Two free wheels hold up the back of a small toy robot on hard indoor floors, each turning on a fixed 2 mm steel pin 8 mm above the floor, in a slot 6.8 mm wide and 16.8 mm long. At 0.11 m/s a wheel turns at about 130 rpm under 1 N, but a child leaning on the toy can put 25 N on it; 200,000 a year are needed.

The pin's height sets the diameter at 16 mm. The wheel does not drive, so it needs no tyre, and plain PP runs well on steel with a little grease. It is injection moulded.

A solid wheel 5.5 mm wide would cool slowly and sink, so the section is a 1.4 mm rim and a 1.4 mm web round a 5 mm hub. The web is in the middle, which makes both sides alike: the wheel cannot be fitted the wrong way round.

The bore is 2.15 mm, for free running, with a lead-in at each end. The hub is 6 mm long, 0.25 mm proud of the rim on each side, so only its small end faces can rub on the slot. That leaves 0.8 mm of end play, enough for a gate mark on the hub. The lead-ins leave 5.4 mm of bore on the pin, so under 25 N it sees 25 / (2 x 5.4) = 2.3 MPa.

The part in CadQuery (millimetres):

```python
"""Idler, drawn lying flat: its axis is z, and z = 0 is the middle of its web."""

import cadquery as cq

RIB = 1.4
RUNNING_PLAY = 0.15
HUB_D = 5
SHAFT_D = 2
RUNNING_D = SHAFT_D + RUNNING_PLAY
IDLER_D = 16
IDLER_WIDTH = 5.5


def turned(profile):
    """A (radius, height) profile turned about the z axis."""
    return cq.Workplane("XZ").polyline(profile).close().revolve(360, (0, 0, 0), (0, 1, 0))


def bore(d, z0, z1):
    """A gear's or wheel's bore, with a lead-in at each end."""
    return turned([(0, z0), (d / 2 + 0.2, z0), (d / 2, z0 + 0.3), (d / 2, z1 - 0.3), (d / 2 + 0.2, z1), (0, z1)])


d = IDLER_D
width = IDLER_WIDTH
hub = (IDLER_WIDTH / 2 + 0.25,) * 2
hole = RUNNING_D

rim, web = d / 2, RIB / 2
wheel = turned([
    (0, -hub[0]), (HUB_D / 2 - 0.1, -hub[0]), (HUB_D / 2, -web), (rim - RIB - 0.1, -web), (rim - RIB, -width / 2), (rim - 0.3, -width / 2),
    (rim, 0.3 - width / 2), (rim, width / 2 - 0.3), (rim - 0.3, width / 2), (rim - RIB, width / 2), (rim - RIB - 0.1, web), (HUB_D / 2, web),
    (HUB_D / 2 - 0.1, hub[1]), (0, hub[1]),
])

result = wheel.cut(bore(hole, -hub[0], hub[1]))
```
